- Passes a carry from one digit ring to the next in a small hand-turned counter. Two are used in each pipette, so 200,000 a year.
- Datum: top face of the lower ring's drum, z up. The upper drum's underside is at z 3.4. Both drums are 15.4 mm across.
- Axle: steel, 1.5 mm, 9.8 mm from the ring axis.
- Lower ring: acetal, 20 teeth, module 0.7, 20°, from z 0 to 0.95. It must move two teeth per carry.
- Upper ring: acetal. A locking disc of 7.4 mm radius spans z 2.45 to 3.4, with one gap. Two carry teeth at the gap reach down to z 1.15.
- Between carries the pinion must not turn.
- Load: finger torque, a few newtons at the teeth.

The centre distance fixes the count: 9.8 = 0.7 × (20 + 8) / 2, so the pinion has eight teeth. Two carry teeth then turn it a quarter.

Locking comes from two tooth lengths. All eight teeth are 2.2 mm high and mesh with the lower ring and the carry teeth. Every other tooth continues to 3.15 mm, beside the locking disc. Two long teeth lie against the disc's rim and hold the pinion until the gap arrives. With the pinion down, the short teeth end 0.25 mm below the disc.

The lower drum carries the pinion, but the upper one alone does not surely keep it down. During a carry a long tooth reaches well under the upper drum, with 0.25 mm of axial play. Between carries the two long teeth lie only about 0.1 mm under its edge, and the radial play is more: 0.1 mm in the pinion's bore and 0.125 mm between ring and bearing tube. The pinion can then rise until a short tooth meets the disc. With short teeth of 1.95 mm that would be 0.5 mm: the long teeth would stand 0.25 mm up beside the drum, and the next carry would jam. At 2.2 mm the disc stops the pinion after about 0.25 mm, with the long teeth level with the drum's underside. The upper ends of all eight teeth also slope down by 0.2 mm, from 2.4 mm radius to the tip, to lead them under drum and disc. With the pinion down, the long teeth still overlap the disc's rim by 0.5 mm at their tips. The pinion needs no clips. The bore is 1.7 mm on the 1.5 mm axle.

It is moulded in PA6, because unlike plastics wear less on each other than acetal on acetal.

The model, in build123d:

```python
"""Carry pinion. Eight teeth; every other one stops short of the locking disc"""

from math import acos, cos, pi, radians, sin, tan
from build123d import *

PLAY = 0.25
FIT = 0.1
RING_PITCH = 6
DRUM_H = 2.6
MODULE = 0.7
PINION_TEETH = 8
BACKLASH = 0.11
GEAR_H = 0.95
AXLE_D = 1.5
SLOPE_R, SLOPE = 2.4, 0.2  # of the teeth's upper ends: where it starts, and its fall to the tip
BAND = RING_PITCH - DRUM_H
TIP_R = MODULE * (PINION_TEETH / 2 + 1)


def tooth(count, tip):
    """One involute tooth of 20 degrees, pointing along x."""
    pitch = MODULE * count / 2
    base, root = pitch * cos(radians(20)), pitch - 1.4 * MODULE

    def flank(r, side):
        roll = acos(min(base / r, 1))
        half = (pi * MODULE / 2 - BACKLASH) / (2 * pitch) + tan(radians(20)) - radians(20) - tan(roll) + roll
        return r * cos(half), side * r * sin(half)

    with BuildSketch() as sketch:
        with BuildLine():
            for side in (1, -1):
                ThreePointArc(*(flank(r, side) for r in (base, (base + tip) / 2, tip)))
            Polyline(flank(base, 1), flank(root, 1), flank(root, -1), flank(base, -1))
            ThreePointArc(flank(tip, 1), (tip, 0), flank(tip, -1))
        make_face()
    return sketch.sketch.face()


with BuildPart() as pinion:
    for start, height in ((0, BAND - GEAR_H - PLAY), (360 / PINION_TEETH, BAND - PLAY)):  # four short teeth, then four long ones
        with BuildSketch():
            Circle(MODULE * (PINION_TEETH / 2 - 1.25))
            with PolarLocations(0, PINION_TEETH // 2, start_angle=start):
                add(tooth(PINION_TEETH, TIP_R))
        extrude(amount=height)
        with BuildSketch(Plane.XZ):  # the slope leads the teeth under drum and disc; it is cut to twice its length, past the tips
            Polygon((SLOPE_R, height), (2 * TIP_R - SLOPE_R, height - 2 * SLOPE), (2 * TIP_R - SLOPE_R, height), align=None)
        revolve(axis=Axis.Z, mode=Mode.SUBTRACT)
    Hole(AXLE_D / 2 + FIT)

result = pinion.part
```
